Wanted: the air cylinder of a vacuum valve, together with its stand on the valve's bonnet. Depth counts from the bonnet's back, along the 12 mm piston rod.

- Bonnet: a 40 mm tube, then a 41.92 mm centring rim at 40 to 43 mm. Four M4 rods at ±16.5 and ±19.5 mm from the axis clamp housing and lid.
- Piston: 39.5 mm, for a 40 mm bore, 16 mm long; front face at 90 mm, stroke 24 mm outward, 1 mm overrun inward. The rod is guided elsewhere.
- Lid: face at 142.5 mm, spigot 4.2 mm long. The rods' nuts have 5.5 mm sleeves that reach 6.5 mm past it.
- A 4 mm striker stands out sideways from the rod, travelling from 47 to 71 mm.
- Same side: a switch box, 74 x 50.3 mm with 2 mm walls, centred at 39.5 mm; an air valve from 84 mm on.
- Screws on that side, as depth / distance from the middle: box, M4, at 16.5 / -14 and 60.5 / +14 mm; switch plates, M3, at 28.5, 34.5, 54 and 60 / -15 mm; earth, M3, at 46 / +13 mm; air valve, M3, at 90 and 111.5 / 0 mm.
- The striker trips one roller switch at each end: valve closed at 47 mm, open at 71 mm. The switches may carry 240 V, so the housing is earthed, and through it the box by its bare rim, and the box's cover by toothed washers under the box's screws.
- Opposite side: two M5 air fittings.
- Air 4.8 to 6.9 bar; mass under 0.8 kg.

The mass limit decides the material: this shape is about 0.6 kg in 6061-T6 and would be near 1.8 kg in steel. It is turned, then milled, and black anodised, so that the piston's seal runs on a hard bore. The coat insulates: the M3 earth hole with an 8 mm spot round it, the box's seat and the box's two M4 threads must be masked, or a loose wire could leave the box live.

Stand and cylinder are one piece. Between the 42 mm and 40 mm bores stands a 9 mm web with the rod's seal groove. Its 12.5 mm hole keeps metal off the rod, which already has a guide.

Pressure hardly matters: 0.69 · 20 / 5.15 = 2.7 MPa at the flats. The four rod holes set the section instead. They are gun-drilled at 4.5 mm and widened to 6 mm for the nuts, which leaves 2.5 mm to the cylinder.

A 6 mm slot lets the striker travel. A raised pad centres the switch box. The air holes open at 86.5 and 137.3 mm, where the piston never covers them.

CAD program (build123d, mm):

```python
"""Housing. Stand pipe and cylinder in one; z counts from the bonnet's front face, so the bonnet's back is at z = 12."""

from math import cos, radians, sin
from build123d import *

FLANGE_H = 50.3
FLANGE_T = 12
HOUSING_D = 67
HOUSING_END = 154.5
LID_T = 6.5
BOX_SEAT, SOLENOID_SEAT = 22.5, 32.5  # flats, from the piston rod's axis
PAD_H, PAD_PLAY = 5, 0.2  # a pad on the box's seat centres the box and carries the switches
AIR_PORTS, PORT_FACE, PORT_SPOT_D, AIR_D = (98.5, 149.3), 32.5, 8, 2
STROKE, CYLINDER_D, CYLINDER_X, LEAD_IN = 24, 40, 97, 1
STAND_D, STAND_END, ROD_HOLE = 42, 88, 12.5  # rod and piston touch the housing only by their seals
ROD_SEAL_X, ROD_GROOVE_D, ROD_GROOVE_W = 93, 15.3, 2.65
TIES = [(i * 16.5, j * 19.5) for j in (-1, 1) for i in (-1, 1)]
TIE_NUT_HEAD, TIE_NUT_SLEEVE, TIE_NUT_PLAY = (8, 3), (5.5, 10), 0.5
TIE_NUT_HOLE = TIE_NUT_SLEEVE[0] + TIE_NUT_PLAY
TIE_NUT_ROOM = TIE_NUT_HEAD[1] + TIE_NUT_SLEEVE[1] - LID_T + 1
CLEAR = {2: 2.4, 3: 3.4, 4: 4.5, 5: 5.5}  # thread: clearance hole
TAPS = {3: (2.5, 7, 8.2), 4: (3.3, 8.5, 10), 5: (4.2, 6, 8)}  # thread: drill, depth of thread, depth of hole
STRIKER_X = 59
STRIKER_D = 4
STRIKER_SLOT = 6
STRIKER_WAY = (STRIKER_X - 4, STRIKER_X + STROKE + 1.5)
BOX_X = 51.5
BOX_L = 74
BOX_WALL = 2
BOX_CORNER = 6.5
BOX_SCREWS = [(28.5, -14), (72.5, 14)]
ROLLER_AT = (8, 11.1)
ROLLER_D = 4.8
TRIP_SLOPE, OPEN_LEAD = 35, 1  # closed, the roller still climbs the striker's dome; open, the dome is just past the other one
BRACKET_SCREWS = (-8, -2)
BRACKET_ROW = 15
EARTH_AT = (58, 13)
SOLENOID_X = 96
SOLENOID_SCREWS = (6, 27.5)


def polar(length, angle):
    return Vector(length * cos(radians(angle)), length * sin(radians(angle)))


BASE = (Align.CENTER, Align.CENTER, Align.MIN)
TOP = (Align.CENTER, Align.CENTER, Align.MAX)
CUT = Mode.SUBTRACT


def turned(*corners):
    """A solid of revolution about z, from (diameter, z) corners."""
    with BuildPart() as p:
        with BuildSketch(Plane.XZ):
            Polygon(*[(d / 2, z) for d, z in corners], align=None)
        revolve(axis=Axis.Z)
    return p.part


def tapped(d, sizes=None):
    """The room of a blind tapped hole under z = 0."""
    drill, thread, depth = sizes or TAPS[d]
    return turned((0, 0), (0, -depth - 0.18 * drill), (drill, -depth), (drill, -thread), (d, -thread), (d, 0))


def housing_section():
    with BuildSketch() as s:
        Circle(HOUSING_D / 2)
        Rectangle(HOUSING_D, FLANGE_H, mode=Mode.INTERSECT)
    return s.sketch


TRIP = polar((STRIKER_D + ROLLER_D) / 2, 90 + TRIP_SLOPE)  # from the dome's centre to the roller's, when closed
SWITCHES = [STRIKER_X + TRIP.X - ROLLER_AT[0], STRIKER_X + STROKE - OPEN_LEAD - ROLLER_AT[0]]  # closed, open
PLATE_SCREWS = [(x + dx, -BRACKET_ROW) for x in SWITCHES for dx in BRACKET_SCREWS]
BOX_SEAT_END = SOLENOID_X - 0.5
PAD = BOX_L - 2 * (BOX_WALL + PAD_PLAY), FLANGE_H - 2 * (BOX_WALL + PAD_PLAY), BOX_CORNER - PAD_PLAY

groove = ROD_SEAL_X - ROD_GROOVE_W / 2, ROD_SEAL_X + ROD_GROOVE_W / 2
with BuildPart() as p:
    with BuildSketch(Plane.XY.offset(FLANGE_T)):
        add(housing_section())
    extrude(amount=HOUSING_END - FLANGE_T)
    add(turned((0, FLANGE_T), (STAND_D + LEAD_IN, FLANGE_T), (STAND_D, FLANGE_T + LEAD_IN), (STAND_D, STAND_END), (ROD_HOLE, STAND_END),
               (ROD_HOLE, groove[0]), (ROD_GROOVE_D, groove[0]), (ROD_GROOVE_D, groove[1]), (ROD_HOLE, groove[1]), (ROD_HOLE, CYLINDER_X),
               (CYLINDER_D, CYLINDER_X), (CYLINDER_D, HOUSING_END - LEAD_IN), (CYLINDER_D + LEAD_IN, HOUSING_END), (0, HOUSING_END)), mode=CUT)
    for seat, end in (BOX_SEAT + PAD_H, BOX_SEAT_END), (SOLENOID_SEAT, HOUSING_END):
        with Locations((seat, 0, 0)):
            Box(HOUSING_D, HOUSING_D, end, align=(Align.MIN, Align.CENTER, Align.MIN), mode=CUT)
    with BuildSketch(Plane.YZ.offset(BOX_SEAT)):
        Rectangle(HOUSING_D, BOX_SEAT_END, align=(Align.CENTER, Align.MIN))
        with Locations((0, BOX_X)):
            RectangleRounded(*PAD, rotation=90, mode=CUT)
    extrude(amount=PAD_H, mode=CUT)
    with Locations((0, 0, HOUSING_END)), Locations(*TIES):
        CounterBoreHole(CLEAR[4] / 2, TIE_NUT_HOLE / 2, TIE_NUT_ROOM)
    with BuildSketch(Plane.YZ):
        SlotCenterPoint((0, sum(STRIKER_WAY) / 2), (0, STRIKER_WAY[1]), STRIKER_SLOT)
    extrude(amount=BOX_SEAT + PAD_H, mode=CUT)
    with Locations(*[Pos(BOX_SEAT + PAD_H, z, x) * Rot(0, 90, 0) for x, z in BOX_SCREWS]):
        add(tapped(4), mode=CUT)
    with Locations(*[Pos(BOX_SEAT + PAD_H, z, x) * Rot(0, 90, 0) for x, z in [*PLATE_SCREWS, EARTH_AT]],
                   *[Pos(SOLENOID_SEAT, 0, SOLENOID_X + x) * Rot(0, 90, 0) for x in SOLENOID_SCREWS]):
        add(tapped(3), mode=CUT)
    with Locations(*[Pos(-PORT_FACE, 0, x) * Rot(0, -90, 0) for x in AIR_PORTS]):  # M5 air ports on spot faces
        add(tapped(5), mode=CUT)
        Cylinder(PORT_SPOT_D / 2, 1, align=BASE, mode=CUT)
        Cylinder(AIR_D / 2, PORT_FACE - CYLINDER_D / 2 + 1, align=TOP, mode=CUT)

result = p.part
```
